Two upright plates make one leg of a magnetic base for a welding arm, and this is the left one; 900 are needed a year. Seen from the base's upright axis and the bench, its inner face lies against a hub with M4 threads 36 mm out, at heights of 33 and 47 mm. Further out it lies against a magnet 36 mm long and 34 mm high, centred at 115.5 mm, with M3 threads at 101.5 and 129.5 mm out and heights of 9 and 26.5 mm. A round adapter plate rests on its top edge at 55 mm, and an M4 screw comes down through that plate 54 mm out and 4 mm outside the inner face. The magnet stands on the bench and pulls with up to 1000 N, half of it on each plate. Screw heads may not stand out.

The profile is flat and every hole but one goes in from the outer face, so I mill it from 6061-T6 flat bar and anodise it. The edge screw sets the thickness: an M4 thread in an 8 mm edge keeps 2 mm on each side. I leave out what the hub's screws carry. When the arm tips, the magnet holds the far end down with 500 N and the plate levers about its root, 20 mm out, so the screw pulls with 500 x 95.5 / 34 = 1.4 kN.

The top edge runs level at 55 mm to carry the adapter, then slopes down between 65 and 96 mm out to the magnet's 34 mm. The lower edge stays 1.5 mm off the bench, so that only the magnets touch it. A slot 61 by 15 mm takes out weight. Counterbores 4.5 and 3.5 mm deep sink the M4 and M3 heads.

CAD program (OpenSCAD, mm):

```openscad
// Left leg plate: the right one mirrored, so up is -y; the outer face is still on top.

$fn = 96;
eps = 0.01;

PITCH = [[2, 0.4], [2.5, 0.45], [3, 0.5], [4, 0.7], [5, 0.8], [6, 1]];
CLEAR = [[2, 2.4], [2.5, 2.9], [3, 3.4], [4, 4.5], [5, 5.5], [6, 6.6]];
SINK = [[2, 4.2], [2.5, 5], [3, 6], [4, 7.5], [5, 9.5]];  // counterbores for ISO 4762
MAGNET_AT = 115.5;
MAGNET_H = 34;
MAGNET_HOLES = [for (x = [-14, 14], z = [9, 26.5]) [x, z]];
LEG_T = 8;
LEG_ROOT = 20;
LEG_END = 134.5;
LEG_LOW = 1.5;
LEG_TOP = 55;
LEG_SLOPE = [65, 96];
LEG_SLOT = [33, 94, 19.5, 15];  // from, to, height of its middle, width
LEG_HUB_HOLES = [[36, 33], [36, 47]];
LEG_TOP_HOLE = 54;
LEG_END_R = 1;
LEG_SLOPE_R = 8;

function pilot_depth(d, depth) = depth + 2 * lookup(d, PITCH);

function arc(centre, r, from, to, steps = 24) =
    [for (i = [0:steps]) let (a = from + (to - from) * i / steps)
        centre + r * [cos(a), sin(a)]];

// A tapped hole from z = 0 down, with the tap drill's run-out and point.
module blind_thread(d, depth) {
    r = (d - lookup(d, PITCH)) / 2;
    low = -pilot_depth(d, depth);
    rotate_extrude()
        polygon([[0, eps], [d / 2, eps], [d / 2, -depth], [r, -depth], [r, low], [0, low - r * tan(20)]]);
}

// A through hole from z = 0 down, with a counterbore.
module counterbore_hole(d, sink, through) {
    translate([0, 0, -through - eps])
        cylinder(d = lookup(d, CLEAR), h = through + 2 * eps);
    translate([0, 0, -sink])
        cylinder(d = lookup(d, SINK), h = sink + eps);
}

module leg_outline() {
    slope = atan2(LEG_TOP - MAGNET_H, LEG_SLOPE[1] - LEG_SLOPE[0]);
    bend = [LEG_SLOPE[1] + LEG_SLOPE_R * tan(slope / 2), MAGNET_H + LEG_SLOPE_R];
    polygon(concat(
        [[LEG_ROOT, LEG_LOW]],
        arc([LEG_END - LEG_END_R, LEG_LOW + LEG_END_R], LEG_END_R, -90, 0),
        arc([LEG_END - LEG_END_R, MAGNET_H - LEG_END_R], LEG_END_R, 0, 90),
        arc(bend, LEG_SLOPE_R, 270, 270 - slope),
        [[LEG_SLOPE[0], LEG_TOP], [LEG_ROOT, LEG_TOP]]
    ));
}

module leg_slot() {
    width = LEG_SLOT[3];
    hull()
        for (x = [LEG_SLOT[0] + width / 2, LEG_SLOT[1] - width / 2])
            translate([x, LEG_SLOT[2]])
                circle(d = width);
}

LEG_MAGNET_HOLES = [for (p = MAGNET_HOLES) [MAGNET_AT + p[0], p[1]]];
LEG_SINKS = [[3, 3.5], [4, 4.5]];
LEG_THREAD = 10;

// Lies flat: x along the leg, y up, the outer face on top.
module right_leg_plate() {
    difference() {
        linear_extrude(LEG_T)
            difference() {
                leg_outline();
                leg_slot();
            }
        for (group = [[3, LEG_MAGNET_HOLES], [4, LEG_HUB_HOLES]], p = group[1])
            translate([p[0], p[1], LEG_T])
                counterbore_hole(group[0], lookup(group[0], LEG_SINKS), LEG_T);
        translate([LEG_TOP_HOLE, LEG_TOP, LEG_T / 2])
            rotate([-90, 0, 0])
                blind_thread(4, LEG_THREAD);
    }
}

mirror([0, 1, 0])
    right_leg_plate();
```
